A bed's wooden leg, 192 mm tall and 88 mm across its flat top, screws up into the underside of a steel tube only 50 mm wide. This part goes between them, so that the leg seats on its whole top and doesn't rock. The M10 thread in the tube has a flange 19 mm across and 2 mm thick, which stands below the tube's underside on the leg's axis. When the loaded bed is dragged, the floor pushes the leg's foot sideways with about 400 N. Four per bed make 16,000 a year, for indoor use.

Dragging tips the leg with 400 N x 192 mm = 77 N m. Without the plate the leg would stand on the thread's flange, clear of the tube, and pivot 9.5 mm from its stud; on a full seat it pivots at 44 mm, which cuts the stud's pull from 8.1 to 1.75 kN.

The plate is 88 mm square with 40 mm corner radii, so it covers the round top and stands less than 2 mm proud at the corners. It overhangs the tube by 19 mm on each side. There 1.75 kN at the rim gives 33 N m on a 76 mm wide section, or about 73 MPa in 6 mm plate, so S235 is enough. A 21 mm hole clears the thread's flange, which lies wholly within the thickness. The plate is laser cut, tumbled to take off the burr, welded to the tube and coated with it.

CAD program (OpenSCAD, mm):

```openscad
// Leg plate. Seats the whole top of a leg; the rivet nut's flange lies in its hole.

$fn = 192;

LEG_TOP_D = 88;
LEG_PLATE_HOLE = 21;
THICK = 6;

corner_r = LEG_TOP_D / 2 - 4;

rotate([90, 0, 90])
    linear_extrude(height = THICK, center = true)
        difference() {
            offset(r = corner_r)
                square(LEG_TOP_D - 2 * corner_r, center = true);
            circle(d = LEG_PLATE_HOLE);
        }
```
